Middle gear of a small solar toy's reduction drive: it takes motion from one pinion and passes it on 4:1 slower at each mesh. Datum: its own axis, z = 0 at its back. Millimetres.

1. It runs free on a fixed steel shaft, 2 across, at about 280 rpm, never oiled.
2. Driving pinion: 10 teeth, module 0.5, 20°, profile shift +0.4, tip diameter 6.4, axis 12.5 away, from z −4.8 to 1.8.
3. Driven wheel: 40 teeth, shift −0.4, tip diameter 20.75, on that same axis, from z 2.8 to 5.8.
4. Fixed bosses, about 4 across, face it at z −0.2 and 6.4.
5. At stall it passes on 2.1 mN m, or 0.86 N at the driven wheel's teeth.
6. Shaft positions may vary by 0.2 in all, and the mesh must not skip.
7. Quantity: 200,000 a year.

Running dry on steel points to acetal, and moulding gives both sets of teeth in one piece, so nothing is pressed together. The wheel has 40 teeth and is 1.6 wide. The pinion has 10 and runs on to z 6.2, which covers the whole driven wheel and leaves 0.4 of end float between the bosses.

Ten teeth at 20 degrees would be undercut, so the pinion is shifted by +0.4 module. The wheel is shifted by −0.4, which keeps the centres at 12.5. Its addendum is 1.15 modules, deeper than usual, so that the teeth still overlap when the shafts stand 0.2 too far apart. Backlash of 0.12 comes off the wheel's teeth and leaves the small pinion at full strength.

The bore is 2.1, which leaves nearly 1 mm under the pinion's roots. The gate sits in a dimple 0.3 deep at 6 mm radius, well outside the boss that the gear's back runs against.

The model, in FreeCAD:

```python
"""Green gear. Spins free on the plain shaft, between the case's two bosses."""

import math
import FreeCAD as App
import Part
from FreeCAD import Vector

LEAD_IN = 0.3
GATE_WELL = (2.6, 0.3)  # a dimple in a web, for a pin gate
PRESSURE_ANGLE = 20
MODULE = 0.5
PINION_TOOTH = (0.4, 1, 1.35)
WHEEL_TOOTH = (-0.4, 1.15, 1.35)
BACKLASH = 0.12
GEAR_PLAY = 0.1  # of a gear on its steel journal
PINION_TEETH = 10
WHEEL_TEETH = 40
SHAFT_D = 2  # the plain shaft
GEAR_GATE_R = 6
GREEN_PINION_L = 4.6
GEAR_T = 1.6


def polar(radius, angle):
    return Vector(radius * math.cos(math.radians(angle)), radius * math.sin(math.radians(angle)), 0)


def gate_well():
    """In a gear's back at z = 0, well away from its thrust face."""
    return Part.makeCone(GATE_WELL[0] / 2, GATE_WELL[0] / 2 - GATE_WELL[1], GATE_WELL[1], Vector(GEAR_GATE_R, 0, 0))


def gear_outline(teeth, module, root_r, tip_r, thick):
    """Involute teeth, the first on +x; thick is measured on the pitch circle."""
    pitch_r, alpha = module * teeth / 2, math.radians(PRESSURE_ANGLE)
    base_r = pitch_r * math.cos(alpha)
    foot_r = max(root_r, base_r)
    middle_r = 0.6 * foot_r + 0.4 * tip_r

    def flank(radius, side, centre=0):
        roll = math.acos(min(base_r / radius, 1))
        return polar(radius, centre + side * math.degrees(thick / 2 / pitch_r + math.tan(alpha) - alpha - math.tan(roll) + roll))

    edges = []
    for i in range(teeth):
        centre = i * 360 / teeth
        if root_r < foot_r:
            edges.append(Part.LineSegment(flank(root_r, -1, centre), flank(foot_r, -1, centre)).toShape())
        edges.append(Part.Arc(*(flank(r, -1, centre) for r in (foot_r, middle_r, tip_r))).toShape())
        edges.append(Part.Arc(flank(tip_r, -1, centre), polar(tip_r, centre), flank(tip_r, 1, centre)).toShape())
        edges.append(Part.Arc(*(flank(r, 1, centre) for r in (tip_r, middle_r, foot_r))).toShape())
        if root_r < foot_r:
            edges.append(Part.LineSegment(flank(foot_r, 1, centre), flank(root_r, 1, centre)).toShape())
        following = (i + 1) % teeth * 360 / teeth
        edges.append(Part.Arc(flank(root_r, 1, centre), polar(root_r, centre + 180 / teeth), flank(root_r, -1, following)).toShape())
    return Part.Face(Part.Wire(edges))


def fine_gear(teeth, tooth):
    """A gearbox wheel or pinion; the backlash comes off the wheels."""
    pitch_r, (shift, addendum, dedendum) = MODULE * teeth / 2, tooth
    thick = MODULE * (math.pi / 2 + 2 * shift * math.tan(math.radians(PRESSURE_ANGLE))) - (BACKLASH if shift < 0 else 0)
    return gear_outline(teeth, MODULE, pitch_r + MODULE * (shift - dedendum), pitch_r + MODULE * (shift + addendum), thick)


wheel = fine_gear(WHEEL_TEETH, WHEEL_TOOTH).extrude(Vector(0, 0, GEAR_T))
pinion = fine_gear(PINION_TEETH, PINION_TOOTH).extrude(Vector(0, 0, GEAR_T + GREEN_PINION_L))
gear = wheel.fuse(pinion).removeSplitter()

sink_r = SHAFT_D / 2 + LEAD_IN
gear = gear.cut(Part.makeCylinder((SHAFT_D + GEAR_PLAY) / 2, GEAR_T + GREEN_PINION_L + 2, Vector(0, 0, -1)))
gear = gear.cut(Part.makeCone(sink_r, 0, sink_r))
gear = gear.cut(gate_well())

result = gear
Part.show(result)
```
